- This cover closes the back of a prosthetic hand over its circuit board and motors.
- Datum: hand base on the wrist axis; x to the elbow, heights toward the back of the hand, z to the thumb.
- At x = 0 it meets a 50 mm round wrist rim. It meets the palm cover at height −7.4, and a separate knuckle cover along a wavy seam between about x = −68 and −78.
- M2 screws come from the palm side at (−52, ±17.7), where the board's top is at height 11, and at (−8.5, −6.5), on a pillar at height 10. They reach height 15.
- It carries a push panel, 46 x 20 mm, centred at x = −42, height 22.4, sloping 4 degrees. Panel, foam and switch need 2.7 mm of depth; the switch's plug passes through an opening of 4 x 6.5 mm.
- A soft thumb sleeve, the gaiter, comes out through an opening that this cover shares with the palm cover. At height −8 the sleeve's root runs from x = −52 to −18, and out to z = 39.5.
- Press on the panel: 5 N. Sweat and knocks. 250 a year.

A curved skin has to carry a flat panel and still come off for service. It is printed in PA12 powder and dyed black; at 250 a year a mould with this many inside features is not worth making.

The wall is 1.8 mm. The back of the hand falls toward the knuckles more steeply than the panel does, so a low plinth rises round the panel and blends into the skin with 4 mm radii. Its recess is 46.6 x 20.6 mm and 2.7 mm deep, which leaves 0.3 mm round the panel. The floor under it is at least 1.4 mm thick, with a slit for the switch's plug.

Three 5.4 mm bosses reach down to the board and the pillar. Each has a 3 mm hole for a melted-in M2 insert, so no screw shows on the back.

At the knuckle seam half the wall runs on as a 2 mm lap for bonding. A bead 0.8 mm high frames the thumb's opening.

The model, in CadQuery:

```python
"""Back cover. The origin is the hand's base on the wrist axis; Y points to the palm, so a height toward the back is -Y."""

import math
import cadquery as cq

FINGERS = {
    "index": ((-93, -3, 30), 4.5, 4.5, 25),
    "middle": ((-94, -4, 10), 1.5, 1.5, 31),
    "ring": ((-94, -4, -10), -1.5, -1.5, 25),
    "little": ((-93, -3, -30), -4.5, -4.5, 20),
}
PRINT_PLAY = 0.3
KNUCKLE_W = 15.2
DOME_END, DOME_ROUND = -17, 7
ROOF = -4
GAITER_ROWS = ((-2, -49, -22.5, 11.5, 30, (4, 2.6)), (1, -50, -21, 11, 33, (4, 2.6)), (8, -52, -18, 10, 39.5, (5, 2.6)), (20, -52, -17.5, 9, 39.5, (3.6, 2.8)), (30, -51, -19, 9, 37, 2.7), (38, -46, -22, 11.5, 32, 2.4), (44, -40, -28, 16, 27, 2.2))
PALM_ROWS = (
    (-83.5, -40.5, 40.5, -14.5, 12.5, (3.2, 6), 0),
    (-72, -41.5, 41.5, -14.5, 16.5, (2.9, 6), 0),
    (-58, -41, 42, -15, 19.5, (2.7, 4.5), 0),
    (-42, -39, 40, -18, 21.5, (2.6, 3), 0),
    (-26, -36, 38, -22, 22.5, (2.4, 2.5), 0),
    (-15, -32, 35, -23.5, 23.5, 2.2, 0),
    (-6, -27, 28.5, -24.5, 24.5, 2, 0),
    (0, -25, 25, -25, 25, 2, 0),
)
COVER_WALL, COVER_SPLIT, COVER_LAP, COVER_GAP = 1.8, 7.4, 2, 0.3
KNUCKLE_SEAM = ((-76, -46), (-68.5, -32), (-71.5, -20), (-71.5, -10), (-72.5, 0), (-71, 10), (-71.5, 20), (-68, 31), (-78, 46))  # x, z
THUMB_RIM = (2.5, 0.8)  # width and height of the bead round the thumb's opening
BUTTON_AT, BUTTON_SLOPE, BUTTON_L, BUTTON_W, BUTTON_T = (-42, -22.4, 0), 4, 46, 20, 1.2
BUTTON_PLINTH, BUTTON_BLEND = (7, 12), 4  # the rise round the panel: depth and spread of its foot
FOAM_T = 1.5
SWITCH_SLIT_X, SWITCH_SLIT = 13, (4, 6.5)  # passes the JST SH plug
SPINE = ((-52, 17.7), (-12, 15.6))
BOARD_Y = -10
BOARD_T = 1
COVER_PILLARS = ((SPINE[0][0], -SPINE[0][1]), SPINE[0], (-8.5, -6.5))
KNUCKLE = {
    n: cq.Location(at)
    * cq.Location((0, 0, 0), (0, 1, 0), fan)
    * cq.Location((0, 0, 0), (1, 0, 0), -arch)
    * cq.Location((0, 0, 0), (0, 1, 0), 180)
    for n, (at, fan, arch, _) in FINGERS.items()
}
BUTTON = cq.Plane.named("XZ", BUTTON_AT).rotated((0, -BUTTON_SLOPE, 0))


def cross_section(z0, z1, low, high, n_high, n_low, mid):
    """Two half superellipses across X, from z0 to z1; heights count toward -Y."""
    z, half, edges = (z0 + z1) / 2, (z1 - z0) / 2, []
    for rise, power in ((high - mid, n_high), (low - mid, n_low)):
        turns = [k * math.pi / 400 for k in range(401)]
        fine = [cq.Vector(0, -mid - rise * round(math.sin(t), 12) ** (2 / power), z + half * math.copysign(abs(math.cos(t)) ** (2 / power), math.cos(t))) for t in turns]
        run = [0]
        for a, b in zip(fine, fine[1:]):
            run.append(run[-1] + (b - a).Length)
        points, i = [fine[0]], 0
        for k in range(1, 12):
            s = run[-1] * k / 12
            while run[i + 1] <= s:
                i += 1
            points.append(fine[i] + (fine[i + 1] - fine[i]) * ((s - run[i]) / (run[i + 1] - run[i])))
        points.append(fine[-1])
        ways = [cq.Vector(0, -side * rise, 0).normalized() * (run[-1] / 12) for side in (1, -1)]
        edges.append(cq.Edge.makeSpline(points, tangents=ways, parameters=list(range(13)), scale=False))
    return cq.Wire.assembleEdges(edges)


def rounded(row, depth, how):
    """Rows that close an end over depth, as a "dome" or "flat" with an edge of that radius."""
    x, z0, z1, low, high, n_high, n_low, mid = row
    z, out = (z0 + z1) / 2, []
    for f in (0.12, 0.2, 0.3, 0.4, 0.5, 0.6, 0.7, 0.8, 0.87, 0.93, 0.97, 0.99, 1):
        k, edge = (f, 0) if how == "dome" else (1, abs(depth) * (1 - f))
        out.append((x + depth * (1 - math.sqrt(1 - f * f)), z + (z0 - z) * k + edge, z + (z1 - z) * k - edge, mid + (low - mid) * k + edge, mid + (high - mid) * k - edge, n_high, n_low, mid))
    return out


def even(rows, count):
    """Rows at even steps, on curves that pass through the given ones and never overshoot them."""
    steps = [math.hypot(b[0] - a[0], max(abs(v - u) for u, v in zip(a[1:5], b[1:5]))) for a, b in zip(rows, rows[1:])]
    rates = [[(v - u) / h for u, v in zip(a, b)] for a, b, h in zip(rows, rows[1:], steps)]
    slopes = [rates[0], *([2 * p * q / (p + q) if p * q > 0 else 0 for p, q in zip(a, b)] for a, b in zip(rates, rates[1:])), rates[-1]]
    out = []
    for i in range(count):
        s, k = i * sum(steps) / (count - 1), 0
        while k < len(steps) - 1 and s > steps[k]:
            s, k = s - steps[k], k + 1
        t, h = s / steps[k], steps[k]
        out.append([(1 + 2 * t) * (1 - t) ** 2 * a + t * (1 - t) ** 2 * h * p + t * t * (3 - 2 * t) * b + t * t * (t - 1) * h * q for a, b, p, q in zip(rows[k], rows[k + 1], slopes[k], slopes[k + 1])])
    return out


def palm_spine(x):
    """The palm runs straight along X."""
    return cq.Location((x, 0, 0))


def root_spine(y):
    """The gaiter's root rises from the palm along y."""
    return cq.Location(cq.Plane(origin=(0, y, 0), xDir=(0, -1, 0), normal=(1, 0, 0)))


def body(rows, wall=0.0, start=None, end=None, spine=palm_spine, count=24):
    """A smooth solid through rows; with wall, the room inside it. start and end: (depth, how) closes that end. spine places the section at x."""
    rows = [(*r[:5], *(r[5] if isinstance(r[5], tuple) else (r[5], r[5])), r[6] if len(r) > 6 else (r[3] + r[4]) / 2) for r in rows]
    near = [(rows[max(k - 1, 0)], rows[min(k + 1, len(rows) - 1)]) for k in range(len(rows))]
    rows = [(r[0], *(r[i] + wall * math.hypot(1, (b[i] - a[i]) / (b[0] - a[0])) * (1 if i % 2 else -1) for i in range(1, 5)), *r[5:]) for r, (a, b) in zip(rows, near)]
    for side, how in ((1, start), (-1, end)):
        first, *rest = rows[::side]
        first = (first[0] + side * (wall if how else -bool(wall)), *first[1:])
        rows = ((rounded(first, side * max(how[0] - wall, 1), how[1]) if how else [first]) + rest)[::side]
    return cq.Solid.makeLoft([cross_section(*r[1:]).moved(spine(r[0])) for r in even(rows, count)])


def palm_skin(wall=0.0):
    return body(PALM_ROWS, wall, start=(4, "flat"), count=36)


def gaiter_root(wall=0.0):
    return body(GAITER_ROWS, wall, spine=root_spine, count=16)


def knuckle_zone(mid_wall):
    """What belongs to the knuckle cover: all ahead of the wavy seam, with a lap of half the wall."""
    def ahead(shift):
        return (
            cq.Workplane("XZ")
            .spline([(x - shift, z) for x, z in KNUCKLE_SEAM])
            .lineTo(-100, KNUCKLE_SEAM[-1][1])
            .lineTo(-100, KNUCKLE_SEAM[0][1])
            .close()
            .extrude(30, both=True)
        )
    return ahead(0).cut(mid_wall).union(ahead(COVER_LAP))


def cover_boss_feet():
    """Where the back cover's bosses end: two on the board, one on its own pillar."""
    return [(x, BOARD_Y - BOARD_T * (k < 2), z) for k, (x, z) in enumerate(COVER_PILLARS)]


def knuckle_ways():
    """The room that the domed tops of the four knuckle housings take in the covers."""
    r, end = KNUCKLE_W / 2 + COVER_GAP, DOME_END - COVER_GAP
    corner = DOME_ROUND + COVER_GAP
    dome = (
        cq.Workplane("XZ", origin=(0, ROOF, 0))
        .moveTo(end, 0)
        .lineTo(10, 0)
        .lineTo(10, r)
        .lineTo(end + corner, r)
        .tangentArcPoint((-corner, -corner))
        .close()
        .revolve(180, (0, 0, 0), (1, 0, 0))
    )
    sides = (
        cq.Workplane("YZ", origin=(10, 0, 0))
        .polyline([(ROOF, -r), (14, -r - 1.2), (14, r + 1.2), (ROOF, r)])
        .close()
        .extrude(-24)
    )
    one = dome.union(sides).val()
    return [one.moved(at) for at in KNUCKLE.values()]


mid_wall = palm_skin(COVER_WALL / 2)

inside = cq.Workplane(BUTTON).slot2D(BUTTON_L + 3.2, BUTTON_W + 3.2).extrude(-BUTTON_T - FOAM_T - 1.4)
for foot in cover_boss_feet():
    inside = inside.union(cq.Workplane("XZ", origin=foot).circle(5.4 / 2).extrude(16))
inside = inside.intersect(mid_wall)

rim = (
    cq.Workplane(obj=gaiter_root(-THUMB_RIM[0]))
    .intersect(palm_skin(-THUMB_RIM[1]))
    .cut(mid_wall)
)

depth, spread = BUTTON_PLINTH
plinth = (
    cq.Workplane(BUTTON)
    .workplane(offset=-depth)
    .slot2D(BUTTON_L + 2 * spread, BUTTON_W + 2 * spread)
    .workplane(offset=depth)
    .slot2D(BUTTON_L + 2.4, BUTTON_W + 2.4)
    .loft()
)
cover = cq.Workplane(obj=palm_skin()).union(plinth)
# the plinth's foot is the only hole in a face of the skin
plinth_foot = [e for f in cover.faces().vals() for w in f.innerWires() for e in w.Edges()]
cover = cover.newObject(plinth_foot).fillet(BUTTON_BLEND)

back_half = cq.Workplane("XZ", origin=(0, COVER_SPLIT, 0)).rect(200, 200).extrude(50)
cover = (
    cover.cut(palm_skin(COVER_WALL))
    .union(rim)
    .union(inside)
    .intersect(back_half)
    .cut(knuckle_zone(mid_wall))
    .cut(gaiter_root())
)
for way in knuckle_ways():
    cover = cover.cut(way)

panel = (
    cq.Workplane(BUTTON)
    .workplane(offset=2)
    .slot2D(BUTTON_L + 2 * PRINT_PLAY, BUTTON_W + 2 * PRINT_PLAY)
    .extrude(-2 - BUTTON_T - FOAM_T)
)
slit = (
    cq.Workplane(BUTTON)
    .center(SWITCH_SLIT_X, 0)
    .placeSketch(cq.Sketch().rect(*SWITCH_SLIT).vertices().fillet(0.5))
    .extrude(-5)
)
cover = cover.cut(panel).cut(slit)
for foot in cover_boss_feet():
    cover = cover.cut(cq.Workplane("XZ", origin=foot).circle(3 / 2).extrude(6))

result = cover
```
